- Keeps a 15 kg welding wire spool on its spindle while the robot swings; about 150 N along the spindle.
- One person in gloves takes it off and puts it back, without tools, at every spool change.
- Datum: the spindle's mounting face. The spindle is 29.9 mm thick and ends at 141 mm.
- A groove 26 mm in diameter runs from 121.5 to 134.5 mm.
- It bears on a loose plastic disc, 80 mm across, whose outer face lies at 118.5 mm with a 100 mm wide spool and at 121.5 mm with one of 103 mm.
- If it works slack, the spool must still stay on.
- Number: 1,000 a year.

Spools differ by 3 mm in width, so the collar has to clamp anywhere over that span. It is a plain ring, 54 mm across, 16 mm wide and bored 30 mm, turned from aluminium 6061.

One radial M8 thread in the middle of its width takes a thumb screw. The 12 mm wall gives that thread more than its own diameter in length. The screw lies at 126.5 mm with a narrow spool and at 129.5 mm with a wide one, so its 8 mm shank stays inside the groove in both cases. A slack screw then catches on the groove's shoulder and the collar cannot slide off, as long as the screw has backed out by less than the groove's depth of 1.95 mm, or about one and a half turns. Past that nothing keeps the spool on, so the collar as drawn misses this need. It must get a second radial thread, M10x1, opposite the first and also in the middle of its width, for an index plunger with a 5 mm pin, of the kind that does not stay out when pulled. Its spring keeps the pin in the groove however slack the screw is: the pin lies at 124 to 129 mm with a narrow spool and at 127 to 132 mm with a wide one. A gloved hand draws it by its knob to take the collar off. Until then the screw is drawn tight at every spool change and tried by hand, with the robot stopped, at the start of each shift.

With the widest spool the collar ends at 137.5 mm, still on the spindle. Its outer edges have 1 mm chamfers for the hand.

The model, in FreeCAD:

```python
"""Spool collar. z = 0 is its face on the disc, 118.5 to 121.5 mm from the spindle's mounting face; z points to the spindle's free end."""

import FreeCAD as App
import Part
from FreeCAD import Vector

LEAD_IN = 0.5
SPINDLE_D = 30
COLLAR = (54, 16)
COLLAR_TAP = (8, 14)  # diameter, depth from the outside


def stepped(z, *steps, lead=LEAD_IN):
    """Steps of (diameter, the level at which it ends) from z on, chamfered at both ends; lead is negative in a bore."""
    corners = []
    for d, end in steps:
        corners, z = corners + [(d / 2, z), (d / 2, end)], end
    (r0, z0), (r1, z1) = corners[0], corners[-1]
    return [(r0 - lead, z0), (r0, z0 + abs(lead)), *corners[1:-1], (r1, z1 - abs(lead)), (r1 - lead, z1)]


COLLAR_OUTSIDE, COLLAR_INSIDE = stepped(0, COLLAR, lead=1), stepped(0, (SPINDLE_D, COLLAR[1]), lead=-LEAD_IN)

profile = [Vector(r, 0, z) for r, z in COLLAR_OUTSIDE + COLLAR_INSIDE[::-1]]
face = Part.Face(Part.makePolygon(profile + profile[:1]))
collar = face.revolve(Vector(0, 0, 0), Vector(0, 0, 1), 360)

# the drill starts 1 mm outside the collar
d, depth = COLLAR_TAP
drill = Part.makeCylinder(d / 2, depth + 1, Vector(COLLAR[0] / 2 + 1, 0, COLLAR[1] / 2), Vector(-1, 0, 0))

result = collar.cut(drill)
Part.show(result)
```
